One motor must raise both stages of a telescopic mast. A 10 mm spindle with a 2 mm lead lifts the lower stage 284 mm. Your part rides up with that stage, is turned by the spindle, and in the same time lifts the upper stage 213 mm.

Datum: the top face of two stacked bearings, 12 × 21 × 5 each, in the lower stage. They carry your part and must hold it both ways.
- The spindle runs through the middle. Its 3.1 mm keyway takes a 3 × 3 × 8 key whose foot lies 2.8 mm from the axis.
- The upper stage's nut, tapped to match, is 18 mm long; its underside travels from 3 to 222 mm up.
- A sleeve above the nut has a 15 mm bore and comes down over your part.
- A fixed nut lies 18 mm below the datum.

Peak load is 105 N, downward. Five a year.

The spindle makes 284/2 = 142 turns, so 213 mm of lift needs a lead of 1.5 mm. Between a 10 mm spindle and a 15 mm sleeve, M14×1.5 fits.

I thread C45 drawn tube with a 1.9 mm wall. That wall isn't stocked, so I take 14 × 2 tube and ream its bore from 10 to 10.2 mm before it is turned and threaded. The 10.2 mm bore clears the spindle by 0.1 mm all round. Under the thread about 1 mm of wall is left, some 34 mm², so 105 N gives 3 MPa.

The lower 16 mm are turned to a 12 mm journal. Its shoulder stands on the upper bearing and takes the load; a circlip in an 11.5 mm groove under the lower bearing holds the screw down. The journal ends 2 mm above the fixed nut.

The key lies in a slot milled through the journal's wall, 3.05 mm wide and 8 long, wholly under the bearings, whose inner rings shut it in. The whole screw is 256 mm long, so it still fills the nut at the top of its travel.

CAD program (FreeCAD, mm):

```python
"""Hollow screw. Drawn tube, threaded M14x1.5. A key lies in the slot of its journal, under the bearings, and slides in the spindle's keyway.

z = 0 is the journal's lower end, 16 mm below the top face of the bearings.
"""

import FreeCAD as App
import Part
from FreeCAD import Vector

SIDES = (1, -1)
PRESS = 0.01  # the journal is so much smaller than its bearings' bore, and slides into them
SLIP = 0.05
FLOOR_Z = 42
FLOOR_T = 6
FLOOR_TOP = FLOOR_Z + FLOOR_T
SPIGOT_TOP = 42
FOOT_CAP_T = 3
LOWER_STROKE, LOWER_LEAD, UPPER_LEAD = 284, 2, 1.5
UPPER_STROKE = LOWER_STROKE * UPPER_LEAD / LOWER_LEAD
LOWER_OVER, UPPER_OVER = 2, 3
CARRIER_BEARING = (12, 21, 5)
HOLLOW_D = 14
HOLLOW_WALL = 1.9
SCREW_KEY_W = 3
SCREW_KEY_L = 8
CLIP_GROOVE = (11.5, 1.1)
CARRIER_H = 45
LOWER_NUT_L = 24
LOWER_Z = FLOOR_TOP + SPIGOT_TOP + FOOT_CAP_T + LOWER_OVER + LOWER_STROKE  # underside of the fixed nut, with the mast up
UPPER_Z = LOWER_Z + CARRIER_H + UPPER_OVER + UPPER_STROKE  # underside of the upper stage's nut, with the mast up
UPPER_NUT_L = 18


def section(points):
    """The half section of a turned piece, through points of (radius, z)."""
    points = [Vector(r, 0, z) for r, z in points]
    return Part.Face(Part.makePolygon(points + points[:1]))


def slot_along(ends, width):
    """A slot along z between two centres, on the XZ plane."""
    r, low, high = width / 2, min(ends), max(ends)
    return Part.Face(Part.Wire([
        Part.LineSegment(Vector(r, 0, low), Vector(r, 0, high)).toShape(),
        Part.Arc(Vector(r, 0, high), Vector(0, 0, high + r), Vector(-r, 0, high)).toShape(),
        Part.LineSegment(Vector(-r, 0, high), Vector(-r, 0, low)).toShape(),
        Part.Arc(Vector(-r, 0, low), Vector(0, 0, low - r), Vector(r, 0, low)).toShape(),
    ]))


CARRIER_SEAT = CARRIER_H - 3
HOLLOW_Z, HOLLOW_SEAT = LOWER_Z + LOWER_NUT_L + 2, LOWER_Z + CARRIER_SEAT
CLIP_Z, SCREW_KEY_Z = HOLLOW_SEAT - 2 * CARRIER_BEARING[2] - CLIP_GROOVE[1], HOLLOW_SEAT - CARRIER_BEARING[2]
HOLLOW_L, HOLLOW_JOURNAL = UPPER_Z + UPPER_NUT_L + 3 - HOLLOW_Z, HOLLOW_SEAT - HOLLOW_Z
KEY_SLOT = [SCREW_KEY_Z - HOLLOW_Z + s * (SCREW_KEY_L - SCREW_KEY_W) / 2 for s in SIDES]

edge = 0.3
bore_r = HOLLOW_D / 2 - HOLLOW_WALL
journal_r = (CARRIER_BEARING[0] - PRESS) / 2
groove_r = CLIP_GROOVE[0] / 2
groove_z = CLIP_Z - HOLLOW_Z
thread_r = HOLLOW_D / 2

hollow = section([
    (bore_r, 0),
    (journal_r - edge, 0),
    (journal_r, edge),
    (journal_r, groove_z),
    (groove_r, groove_z),
    (groove_r, groove_z + CLIP_GROOVE[1]),
    (journal_r, groove_z + CLIP_GROOVE[1]),
    (journal_r, HOLLOW_JOURNAL),
    (thread_r - edge, HOLLOW_JOURNAL),
    (thread_r, HOLLOW_JOURNAL + edge),
    (thread_r, HOLLOW_L - edge),
    (thread_r - edge, HOLLOW_L),
    (bore_r, HOLLOW_L),
]).revolve(Vector(0, 0, 0), Vector(0, 0, 1), 360)
hollow = hollow.cut(slot_along(KEY_SLOT, SCREW_KEY_W + SLIP).extrude(Vector(0, HOLLOW_D, 0)))

result = hollow
Part.show(result)
```
